In a hand tool for steel strap, a swinging lever turns a ratchet through this pawl and clicks back over the teeth on the return. Lever centreline upright, seen from the front, distances from the ratchet's axis:
- The pawl turns on a fixed 6.03 mm pin, 28.5 mm out and 17° clockwise of the centreline.
- It drives the ratchet anticlockwise. The driven tooth's radial face then stands 17° anticlockwise of the centreline.
- Ratchet: 18 teeth, 18 mm tip radius, 11.6 mm wide. The tooth roots are round, 1.25 mm in radius, centred 16.3 mm out.
- Room: a fork 12 mm wide, its floor 35 mm out.
- A 4.5 mm coil spring on the centreline presses inward. Its seat is 41.5 mm out, and it is 9.25 mm long when fitted.
- Greatest torque: 135 Nm.
- Dust and damp, with oil once a week.
- Yearly need: 2,000.

The pawl works as a short strut. The line from its pin to its nose passes 14 mm from the ratchet's axis, so 135 Nm presses it with 135,000 / 14 = 9.6 kN. The tooth's push passes 28.5 x cos 34° - 16.3 = 7.3 mm from the pin, on the side that draws the nose deeper into the root. The spring therefore only has to start the engagement.

The nose has a 1.23 mm radius to fill the round root. At the full ratchet width of 11.6 mm it bears with 9,600 / (2.46 x 11.6) = 340 MPa, which calls for hardened tool steel, here O1. A hollow of 4 mm radius beside the nose clears the next tooth.

The flat back seats the spring and lies 2.75 mm below the fork's floor, so the pawl can lift over the teeth. The bore is 6.1 mm, to turn freely on the pin.

It is milled, then hardened.

The model, in FreeCAD:

```python
"""Drive pawl."""

import math

import FreeCAD as App
import Part
from FreeCAD import Vector

END_PLAY = 0.2
ROOT_R = 16.3
ROOT_FILLET = 1.25
FORK_W = 12
PAWL_R = 28.5
PAWL_HALF = 17
PAWL_HUB = 5
PAWL_BORE = 6.1
RIDE = (3.8, 9.3, 0)


def turned(point, angle, origin=(0, 0)):
    """A point given about origin, turned anticlockwise."""
    c, s = math.cos(math.radians(angle)), math.sin(math.radians(angle))
    return origin[0] + point[0] * c - point[1] * s, origin[1] + point[0] * s + point[1] * c


def seen_from(origin, point):
    return point[0] - origin[0], point[1] - origin[1]


PAWL = turned((0, PAWL_R), -PAWL_HALF)


def belt(circles):
    """A side view (x, z) of arcs and their tangents, anticlockwise round circles (u, v, radius); a negative radius is hollow."""
    ways = []
    for (*a, ra), (*b, rb) in zip(circles, circles[1:] + circles[:1]):
        ways.append(math.degrees(math.atan2(b[1] - a[1], b[0] - a[0]) + math.asin((ra - rb) / math.dist(a, b))))

    def touch(circle, way):
        """The point of a circle where the belt runs in direction way."""
        u, v = turned((0, -circle[2]), way, circle[:2])
        return Vector(u, 0, v)

    edges = []
    for k, circle in enumerate(circles):
        start, end = ways[k - 1], ways[k]
        turn = (end - start) % 360
        if circle[2] < 0:
            turn -= 360
        following = circles[(k + 1) % len(circles)]
        edges.append(Part.Arc(touch(circle, start), touch(circle, start + turn / 2), touch(circle, end)).toShape())
        edges.append(Part.LineSegment(touch(circle, end), touch(following, end)).toShape())
    return Part.Face(Part.Wire(edges))


def extrude_y(face, y0, y1):
    """Extrudes a side view (x, z)."""
    return face.translated(Vector(0, y0, 0)).extrude(Vector(0, y1 - y0, 0))


def tooth_root(angle):
    """Centre of the round root before the ratchet tooth whose face stands at this angle from the lever."""
    return turned((ROOT_FILLET, ROOT_R), angle)


RATCHET_W = FORK_W - 2 * END_PLAY


def pawl_outline(shorter, ride):
    """About its pin, as it rests on a tooth between strokes: the nose is lifted ride degrees from where it drives.

    The nose ends shorter degrees before the driven tooth's face; here that is 0.
    """
    tip = seen_from(PAWL, tooth_root(PAWL_HALF - shorter))
    throat = seen_from(PAWL, turned((8, 14.2), PAWL_HALF - shorter))
    return belt([
        (0, 0, PAWL_HUB),
        (tip[0] - 0.3, PAWL_HUB - 2, 2),
        (*turned(tip, -ride), ROOT_FILLET - 0.02),
        (*turned(throat, -ride), -4),
    ])


width = RATCHET_W
ride = RIDE[0]
shorter = 0

pawl = extrude_y(pawl_outline(shorter, ride), -width / 2, width / 2)
bore = Part.makeCylinder(PAWL_BORE / 2, width, Vector(0, -width / 2, 0), Vector(0, 1, 0))

result = pawl.cut(bore)
Part.show(result)
```
